Twenty of these a year form the middle bones of a robotic hand's fingers, each with two parallel pivots 27 mm apart. At the near pivot, the datum, the link turns from 0 to 90° in a fork 12 mm wide, whose cheeks are 5.7 mm in radius and hold a ball bearing of 5 × 2.5 mm each, on a 2 mm axle that must turn with it, and holds an idling pulley 10 mm across and 3.8 wide; at the far one it carries the fingertip's tongue, 11.8 mm wide and 5.7 in radius, on two ball bearings of 5 × 2.5 mm, and both neighbours stop on 45° mitres toward the palm and on flats at the back, 1.5 mm on the near side of each pivot. A flexor with up to 90 N runs along the palm side and an extensor along the back, where a cross pin with a shoe 3 mm thick, 5 long and 13 wide slides with its centre 9.5 to 14.5 mm from the datum, 3.3 mm behind the pivots' plane, and a cord from the previous link is tied near the near pivot.

A tongue, a fork, two grooves and a slot in 27 mm would take many set-ups to mill, so the link is printed in resin in one piece. Only the axle bore and bearing seats are reamed.

The body is 17 mm wide and 15 deep. The near tongue is 11.2 mm wide, with small bosses of 0.3 mm that run against the bearings' inner rings. Its 4.2 mm slot takes the pulley, and the axle bore is 0.02 mm tight. At the far end, cheeks of 2.5 mm match the bearings.

Both ends have 45° mitres toward the palm, so two links meet after 90°. Ridges on the back stop extension.

The tendons lie in open grooves of 2.6 mm. Cross holes take 1 mm steel pins: two, 4.2 and 3 mm from the pivots' plane, hold the 0.4 mm flexor in at 3.5 and 2.3 mm, and one at the back anchors the cord. The pin's slot is 13 mm long and 3.2 high, which leaves the shoe 0.2 mm of play and more travel than it needs.

The part in FreeCAD (millimetres):

```python
"""Middle link."""

import math

import FreeCAD as App
import Part
from FreeCAD import Vector

LINK_W, LINK_H, LINK_ROUND, RIDGE_BEVEL = 17, 15, 3, 1.8
EYE_R, EYE_PLAY, RIDGE_LAP, RIDGE_EASE = 5.7, 0.3, 1.5, 0.8
FORK_GAP, TONGUE_W, PULLEY_SLOT = 12, 11.2, 4.2
THRUST_D, THRUST_H, AXLE_LEAD_IN = 3.2, 0.3, 2.3  # bears on the inner rings
GROOVE_W, BACK_FLOOR, PALM_FLOOR = 2.6, 2.7, 1.7
MIDDLE = 27
HOOD_Z, HOOD_SLOT_H, HOOD_SLOT_END = -3.3, 3.2, 7.2
MIDDLE_SLOT = 6.8
SLIP_ANCHOR = (5.2, -5.6)
PIN_D = 1
PIP_GUIDE = (6.4, 4.2)
DIP_GUIDE = (7, 3)
AXLE_D = 2
BEARING_D = 5
EDGE = 0.2
GLUE = 0.1
PRESS = 0.02
SIDES = (-1, 1)


def boss(d, start, end):
    """A round boss from one point to another."""
    run = Vector(*end) - Vector(*start)
    return Part.makeCylinder(d / 2, run.Length, Vector(*start), run)


def countersink(d, mouth, inward):
    return Part.makeCone(d / 2, 0, d / 2, Vector(*mouth), Vector(*inward))


def long_edges(box):
    longest = max(e.Length for e in box.Edges)
    return [e for e in box.Edges if e.Length > longest - 0.001]


def link_section(length):
    """Bevelled on the back, rounded on the palm's side."""
    bar = Part.makeBox(LINK_W, 4 * length, LINK_H, Vector(-LINK_W / 2, -2 * length, -LINK_H / 2))
    bar = bar.makeFillet(LINK_ROUND, [e for e in long_edges(bar) if e.CenterOfMass.z > LINK_H / 2 - 0.001])
    return bar.makeChamfer(RIDGE_BEVEL, [e for e in long_edges(bar) if e.CenterOfMass.z < -LINK_H / 2 + 0.001])


def cut_tongue(link):
    """A link's near end: two lugs round the pulley, with the axle's bore."""
    eye_d = 2 * (EYE_R + EYE_PLAY)
    thrust_x = TONGUE_W / 2 + THRUST_H
    link = link.cut(boss(eye_d, (TONGUE_W / 2, 0, 0), (TONGUE_W / 2 + EYE_R, 0, 0)))
    link = link.cut(boss(eye_d, (-TONGUE_W / 2 - EYE_R, 0, 0), (-TONGUE_W / 2, 0, 0)))
    link = link.fuse(boss(THRUST_D, (-thrust_x, 0, 0), (thrust_x, 0, 0))).removeSplitter()
    link = link.cut(boss(eye_d, (-PULLEY_SLOT / 2, 0, 0), (PULLEY_SLOT / 2, 0, 0)))
    link = link.cut(boss(AXLE_D - PRESS, (-LINK_W, 0, 0), (LINK_W, 0, 0)))
    return link.cut(countersink(AXLE_LEAD_IN, (thrust_x, 0, 0), (-1, 0, 0)))


def cut_fork(link, y):
    """A link's far end: two cheeks, each with a bearing seat."""
    link = link.cut(boss(2 * (EYE_R + EYE_PLAY), (-FORK_GAP / 2, y, 0), (FORK_GAP / 2, y, 0)))
    link = link.cut(boss(BEARING_D - PRESS, (-LINK_W, y, 0), (LINK_W, y, 0)))
    for s in SIDES:
        link = link.cut(Part.makeCone(BEARING_D / 2 + EDGE, BEARING_D / 2 - EDGE, 2 * EDGE,
                                      Vector(s * LINK_W / 2, y, 0), Vector(-s, 0, 0)))
    return link


def cut_grooves(link, palm_floor, back_floor, length):
    """For the flexor and the extensor."""
    for s, floor in ((1, palm_floor), (-1, back_floor)):
        height = LINK_H - 2 * floor
        groove = Part.makeBox(GROOVE_W, 2 * length, height,
                              Vector(-GROOVE_W / 2, -length, s * LINK_H / 2 - height / 2))
        link = link.cut(groove.makeFillet(0.8, long_edges(groove)))
    return link


def phalanx(length, slot_from, *anchors):
    """The ridges on its back stop extension, the mitres on its front stop flexion."""
    half = LINK_H / 2
    mitre = EYE_R / math.sqrt(2)  # where the eyes meet the mitres
    lap_z = -math.sqrt(EYE_R**2 - RIDGE_LAP**2)  # where the eyes meet the ridges

    def at(y, z):
        return Vector(-LINK_W, y, z)

    back = Part.makePolygon([
        at(-RIDGE_LAP, lap_z), at(-RIDGE_LAP, RIDGE_EASE - half), at(RIDGE_LAP, -half),
        at(length - RIDGE_LAP - RIDGE_EASE, -half), at(length - RIDGE_LAP, RIDGE_EASE - half),
        at(length - RIDGE_LAP, lap_z)])
    far_eye = Part.Arc(at(length - RIDGE_LAP, lap_z), at(length + EYE_R, 0), at(length - mitre, mitre)).toShape()
    front = Part.makePolygon([at(length - mitre, mitre), at(length - half, half), at(half, half), at(mitre, mitre)])
    near_eye = Part.Arc(at(mitre, mitre), at(-EYE_R, 0), at(-RIDGE_LAP, lap_z)).toShape()
    profile = Part.Wire(back.Edges + [far_eye] + front.Edges + [near_eye])

    link = Part.Face(profile).extrude(Vector(2 * LINK_W, 0, 0))
    link = link.common(link_section(length)).removeSplitter()
    link = cut_tongue(link)
    link = cut_fork(link, length)
    link = cut_grooves(link, PALM_FLOOR, BACK_FLOOR, length)

    slot = Part.makeBox(2 * LINK_W, length - HOOD_SLOT_END - slot_from, HOOD_SLOT_H,
                        Vector(-LINK_W, slot_from, HOOD_Z - HOOD_SLOT_H / 2))
    link = link.cut(slot.makeFillet(0.3, long_edges(slot)))
    guide_pins = [PIP_GUIDE, (length - DIP_GUIDE[0], DIP_GUIDE[1])]
    for y, z in guide_pins + list(anchors):
        link = link.cut(boss(PIN_D + GLUE, (-LINK_W, y, z), (LINK_W, y, z)))
    return link.removeSplitter()


result = phalanx(MIDDLE, MIDDLE_SLOT, SLIP_ANCHOR)
Part.show(result)
```
